Design the joint between a drone's 20 mm leg tube and the 18 mm skid tube it stands on; the tubes meet at a right angle, the leg's end sits 12 mm above the skid's axis, and a hard landing sends up to 440 N through each joint. The skid has no holes and the joint must come apart for repair. Along the skid, a 34 mm foam sleeve begins 21 mm to one side of the leg's axis and does the touching of the ground, so the joint must stay well inside 17 mm below the skid's axis; 2,000 joints a year means 4,000 pieces if it is made in two.

An undrilled skid has to be clamped, so the joint is split along the plane of both tubes. I make the two halves identical: one mould in PA6-GF30 serves both, and a half turned over meets its partner.

Each half has on one side an ear with a clearance hole, and on the other a boss with a pilot for a 2.9 mm tapping screw. Two screws, one from each side, close the joint. They sit in the corners between leg and skid, 15 mm from the leg's axis and 14.5 mm above the skid's, so the ears end at 19.5 mm and clear the foam.

Each half stops 0.5 mm short of the split, so the screws squeeze the tubes instead of closing an empty gap. A shoulder under the leg's end takes the landing load directly. The walls are 2.5 mm, so the joint reaches only 11.5 mm below the skid's axis and stays off the ground.

The part in build123d (millimetres):

```python
"""Tee half. The skid runs along x and the leg along y; two halves are drawn together on them."""

from build123d import *

SIDES = (1, -1)
CLEAR = {3: 3.4, 4: 4.5, 5: 5.5}  # clearance holes
SLIT = 0.5  # each half of a clamp ends this far from the split
PILOT_D = 2.4
LEG_D = 20
SKID_D = 18
LEG_FROM = SKID_D / 2 + 3
TEE_WALL, TEE_RUN, TEE_RISE, TEE_BOLT, TEE_EAR, TEE_BOSS = 2.5, 32, 38, (15, 14.5), (9, 4), 9.5


def outline(points, plane=Plane.XY, radius=0, inset=0):
    """A polygon on a plane, drawn in by inset, its corners rounded."""
    turn = sum(a[0] * b[1] - a[1] * b[0] for a, b in zip(points, [*points[1:], points[0]]))
    with BuildSketch(plane) as sketch:
        Polygon(*(points if turn > 0 else points[::-1]), align=None)
        if inset:
            offset(amount=-inset, kind=Kind.INTERSECTION)
        if radius:
            fillet(sketch.vertices(), radius)
    return sketch.sketch


def discs(d, places=((0, 0),), plane=Plane.XY):
    with BuildSketch(plane) as sketch:
        with Locations(*places):
            Circle(d / 2)
    return sketch.sketch


def level(z):
    return Plane.XY.offset(z)


CUT = Mode.SUBTRACT
TEE_BOLTS = [(s * TEE_BOLT[0], TEE_BOLT[1]) for s in SIDES]


def tee_bores():
    rise = LEG_D / 2
    with BuildPart() as p:
        extrude(discs(SKID_D, plane=Plane.YZ), TEE_RUN, both=True)
        revolve(outline([(0, 0), (rise - 2.5, 0), (rise - 2, LEG_FROM - 0.3), (rise, LEG_FROM), (rise, TEE_RISE + 5), (0, TEE_RISE + 5.5)]), Axis.Y)
    return p.part


run, rise = SKID_D / 2, LEG_D / 2
with BuildPart() as p:
    revolve(outline([(-TEE_RUN / 2 - 0.5, 0), (-TEE_RUN / 2, run + TEE_WALL), (TEE_RUN / 2, run + TEE_WALL), (TEE_RUN / 2 + 0.5, 0)]), Axis.X)
    revolve(outline([(0, 0), (rise + TEE_WALL - 1.5, 0), (rise + TEE_WALL, run), (rise + TEE_WALL, TEE_RISE), (0, TEE_RISE + 0.5)]), Axis.Y)
    extrude(discs(TEE_EAR[0], TEE_BOLTS[:1]), TEE_EAR[1], taper=3)
    extrude(discs(TEE_EAR[0] - 1, TEE_BOLTS[1:]), TEE_BOSS, taper=2)
    split(bisect_by=level(SLIT), keep=Keep.TOP)
    add(tee_bores(), mode=CUT)
    extrude(discs(CLEAR[3], TEE_BOLTS[:1]), TEE_EAR[1], mode=CUT)
    extrude(discs(6.6, TEE_BOLTS[:1], level(TEE_EAR[1])), 8, taper=-2, mode=CUT)
    extrude(discs(PILOT_D + 0.1, TEE_BOLTS[1:]), TEE_BOSS + 2, mode=CUT)

result = p.part
```
